Subject: upper support for a toy car's front kingpin, one design for both sides, 200,000 a year.

Distances are inboard from the kingpin's axis; heights are from the floor, in mm.

The knuckle's upper pin is 2.9 across and stands on a shoulder at height 29.2. Its 5 mm boss, at height 25.5, reaches 4.3 inboard and swings 25° each way. The floor of the body offers ribs at height 22.2, with two screw posts at 8.3 and two 1.5 mm pegs at 11.3, both pairs 3.8 apart. A rotor gear turns about an axis 15.0 inboard: radius 8.6, heights 28.2 to 30.6. Nothing may touch it, even in a landing. Two ribs from the roof, 8.1 apart, can back the part at 6.25 inboard, above height 33.4. The part stands in an opening of the roof's end wall, 5.3 to 6.2 inboard. The opening's top edge, 10.0 wide and at height 35.9, can stop the part from rising.

A landing pushes the pin up with 12 N and inward with 9 N.

Seen from above, gear and swinging knuckle leave only about 1.5 mm between them, so the upright has to be slim and tough. I mould it in polycarbonate.

It is an H: a 1.1 mm web between two flanges 2.6 mm deep and 1.4 mm thick. At the weakest height, 26.6 mm, the moment is 9 × 6 + 12 × 5 = 114 N mm. On the flanges alone (3.2 mm³) that is about 36 MPa, which PC bears. The flanges also stand in front of the roof's ribs, which stop the top from leaning toward the gear.

The web passes the knuckle's boss low down, then steps 0.5 mm outward above it. That leaves 0.7 mm to the gear.

The eye is 6.4 mm long, so the pin tilts little, and its bore has 0.15 mm of play at the narrow end. The foot slopes up into the flanges. Its two peg holes take the shear and its two screws hold it down.

CAD program (build123d, mm):

```python
"""Kingpin bracket. It takes a front wheel's load from the eye down an upright of H-section, between main gear and knuckle, to a foot that is screwed to the lower shell.
Its top bears on the upper shell, upward and inward.
The part is drawn with the kingpin's axis at x = 0, inboard toward -x, and z = 0 on the floor under the wheels. The constants give x from the car's middle."""

import math
from build123d import *

KINGPIN_X = 84.5
DRAFT, SLIM_DRAFT, LEAD_IN = 1, 0.6, 0.3
CLEAR = 1.55
PEG_D = 1.6
KNUCKLE_Z = (20.7, 29.2)
UPPER_PIN_D = 2.9
PIN_PLAY = 0.2
EYE_D, BRACKET_Z, BRACKET_T, BRACKET_W = 6.6, 34.6, 1.2, 9.7
BRACKET_FOOT, BRACKET_HEEL, BRACKET_WEB, BRACKET_FLANGE = (22.2, 23.6), 71.6, (78.3, 79.4), (78.2, 80.8)  # its foot's heights, and x of its heel and its upright
BRACKET_JOG, BRACKET_JOG_Z, BRACKET_PARTING = 0.5, (26.6, 28), 79.2  # over the knuckle's boss, its web steps away from the main gear
BRACKET_SCREW_X, BRACKET_PEG_X, BRACKET_PITCH, FLANGE_GAP = 76.2, 73.2, 3.8, 6.6
CUT = Mode.SUBTRACT


def lean(height, draft=DRAFT):
    return abs(height) * math.tan(math.radians(draft))


def peg(places, d, free, root, mode=Mode.ADD, draft=DRAFT, lead=0):
    """Round bosses or cored holes along z: d across at height free, and wider toward root. lead chamfers a boss's free end or a hole's mouth."""
    way, r0, r1 = math.copysign(1, root - free), d / 2, d / 2 + lean(root - free, draft)
    start = [(r0 - lead, free), (r0, free + way * lead)] if lead and mode == Mode.ADD else [(r0, free)]
    end = [(r1, root - way * lead), (r1 + lead, root)] if lead and mode == CUT else [(r1, root)]
    turned([(0, free), *start, *end, (0, root)], places, mode)


def turned(outline, places=((0, 0),), mode=Mode.ADD):
    """Bodies of revolution about upright axes, from an outline of (radius, z)."""
    body = Solid.revolve(Face(Wire.make_polygon([(r, 0, z) for r, z in outline])), 360, Axis.Z)
    add([body.moved(p if isinstance(p, Location) else Pos(p[0], p[1], 0)) for p in places], mode=mode)


def drafted(sketch, root, free, mode=Mode.ADD, draft=DRAFT):
    """Extrudes a sketch from height root to height free, narrowing on the way."""
    faces = [face.moved(Pos(0, 0, root)) for face in sketch.faces()]
    extrude([face if face.normal_at().Z * (free - root) > 0 else -face for face in faces], amount=abs(free - root), taper=draft, mode=mode)


def block(xs, ys, free, root, mode=Mode.ADD, draft=DRAFT, r=0):
    """A rib, pad or pocket that spans xs and ys at height free, and is wider toward root."""
    more = lean(root - free, draft)
    size = (abs(xs[1] - xs[0]) + 2 * more, abs(ys[1] - ys[0]) + 2 * more)
    with BuildSketch() as plan, Locations((sum(xs) / 2, sum(ys) / 2)):
        RectangleRounded(*size, r + more) if r else Rectangle(*size)
    drafted(plan.sketch, root, free, mode, draft)


def about(middle, size):
    return middle - size / 2, middle + size / 2


def twin(a, ra, b, rb):
    """Two circles and what lies between their tangents."""
    way, side = math.atan2(b[1] - a[1], b[0] - a[0]), math.acos((ra - rb) / math.dist(a, b))
    on = lambda c, r, t: (c[0] + r * math.cos(way + t), c[1] + r * math.sin(way + t))
    with BuildSketch() as plan:
        with BuildLine():
            ThreePointArc(on(a, ra, side), on(a, ra, math.pi), on(a, ra, -side))
            Line(on(a, ra, -side), on(b, rb, -side))
            ThreePointArc(on(b, rb, -side), on(b, rb, 0), on(b, rb, side))
            Line(on(b, rb, side), on(a, ra, side))
        make_face()
    return plan.sketch


heel, screw, dowel, middle, web_in, web_out, flange_in, flange_out = (x - KINGPIN_X for x in (BRACKET_HEEL, BRACKET_SCREW_X, BRACKET_PEG_X, BRACKET_PARTING, *BRACKET_WEB, *BRACKET_FLANGE))
(sole, instep), (low, high), top, under = BRACKET_FOOT, BRACKET_JOG_Z, BRACKET_Z + BRACKET_T, KNUCKLE_Z[1] + PIN_PLAY
wide, between_flanges = about(0, BRACKET_W - 0.3), about(0, FLANGE_GAP)
web = lambda x, start, end: [(x - lean(low - start, SLIM_DRAFT), start), (x, low), (x + BRACKET_JOG, high), (x + BRACKET_JOG + lean(end - high, SLIM_DRAFT), end)]
with BuildPart() as inboard:
    block((heel - 1, middle), between_flanges, instep, top, draft=SLIM_DRAFT)
    with BuildSketch(Plane.XZ):
        Polygon((heel - 1, instep), *web(web_in, instep, top), (heel - 1, top), align=None)
    extrude(amount=BRACKET_W, both=True, mode=Mode.INTERSECT)
with BuildPart() as outboard:
    block((middle, -EYE_D / 2 + 0.9), between_flanges, BRACKET_Z, sole, draft=SLIM_DRAFT)
    with BuildSketch(Plane.XZ):
        Polygon((0, sole), (0, top), *web(web_out, sole, top)[::-1], align=None)
    extrude(amount=BRACKET_W, both=True, mode=Mode.INTERSECT)
with BuildPart() as foot:
    block((heel + 0.15, middle), wide, top, sole, draft=SLIM_DRAFT)
    add(inboard.part, mode=CUT)
    with BuildSketch(Plane.XZ):
        Polygon((heel - 1, instep), (heel + 0.5, instep), (flange_in, low), (flange_in + 0.1, top), (heel - 1, top), align=None)
    extrude(amount=BRACKET_W, both=True, mode=CUT)
    split(bisect_by=Plane.YZ.offset(middle), keep=Keep.BOTTOM)
with BuildPart() as bracket:
    drafted(twin((flange_out - 1, 0), BRACKET_W / 2 - 0.05, (0, 0), EYE_D / 2), top, under, draft=SLIM_DRAFT)
    block((middle, flange_out), wide, sole + 0.5, top, draft=SLIM_DRAFT)
    split(bisect_by=Plane.YZ.offset(middle))
    add(outboard.part, mode=CUT)
    peg([(0, 0)], EYE_D - 0.4, under, BRACKET_Z)
    add(foot.part)
    peg([(0, 0)], UPPER_PIN_D + PIN_PLAY - 0.05, top, under, CUT, SLIM_DRAFT, LEAD_IN)
    for x, d in ((screw, CLEAR), (dowel, PEG_D + 0.05)):
        peg([(x, y) for y in about(0, BRACKET_PITCH)], d, instep, sole, CUT, 0, 0.15)

result = bracket.part
```
